Where a lifting exoskeleton's frame turns outward to the hip, a steel rod runs inside a corrugated sleeve. Something must keep the two concentric and guide a sensor lead between them.

- Rod: 8 mm diameter. The piece is fixed on a 17 mm straight, right up against a following bend of 18 mm radius.
- It can only come from the rod's far end, over a bend of 28 mm radius.
- Sleeve: 29 mm bore, ribs at about 4 mm pitch; it is pushed on afterwards.
- Lead: 2.5 mm, its centre 7.5 mm from the rod's axis. Its plugs are already on, so it cannot be threaded through a hole.
- A cable tie on the lead bears on the piece's end face and passes on any tug.
- Keep it light. Sweat and dust reach it.
- 80 a year.

Nylon powder printing suits a small piece with a shaped bore at 80 a year, and PA12 stands sweat.

The outside is 27.8 mm, 0.6 mm clear of the sleeve all round. At 12 mm long it spans three ribs, and 1 mm chamfers let the sleeve slide over without catching.

The bore is 8.4 mm, leaving 0.2 mm all round for glue, but only over the middle 6 mm. From there it flares by 0.6 mm a side to each end. Without the flare a 12 mm bore would jam on the 28 mm bend, where the rod bows by 0.64 mm over that length. The flare also lets one end overlap the start of the next bend.

An open notch 3.5 mm wide takes the lead from the side, plugs and all. Three round scallops remove material between the four lobes that touch the sleeve, and leave 1.6 mm round the flared bore.

The part in CadQuery (millimetres):

```python
"""Elbow spacer."""

import cadquery as cq

ELBOW_D = 8
ELBOW_SPACER_D = 27.8
SPACER_L = 12
SPACER_LEAD_IN = 1
SPACER_WALL = 1.6
NOTCH_W = 3.5
SPACER_GAP, SPACER_LAND, SPACER_FLARE = 0.2, 6, 0.6  # the glue line, and a bore that flares to pass the bends
ROD_LEAD = 7.5


def barrel(d, length):
    return cq.Workplane("XY").cylinder(length, d / 2).edges("%CIRCLE").chamfer(SPACER_LEAD_IN)


def turned(profile):
    """A solid of revolution about z from (radius, z) points."""
    return cq.Workplane("XZ").polyline(profile).close().revolve(360, (0, 0), (0, 1))


rod = ELBOW_D
outside = ELBOW_SPACER_D

bore, end, land = rod / 2 + SPACER_GAP, SPACER_L / 2, SPACER_LAND / 2
notches = (
    cq.Workplane("XY", origin=(0, 0, -end))
    .pushPoints([(ROD_LEAD + outside / 2, 0)])
    .slot2D(outside + NOTCH_W, NOTCH_W)
    .extrude(SPACER_L)
)
scallops = (
    cq.Workplane("XY", origin=(0, 0, -end))
    .polarArray(outside / 2, 90, 180, 3)
    .circle(outside / 2 - bore - SPACER_FLARE - SPACER_WALL)
    .extrude(SPACER_L)
)
spacer = (
    barrel(outside, SPACER_L)
    .cut(turned([(0, -end), (bore + SPACER_FLARE, -end), (bore, -land), (bore, land), (bore + SPACER_FLARE, end), (0, end)]))
    .cut(notches)
    .cut(scallops)
)

result = spacer
```
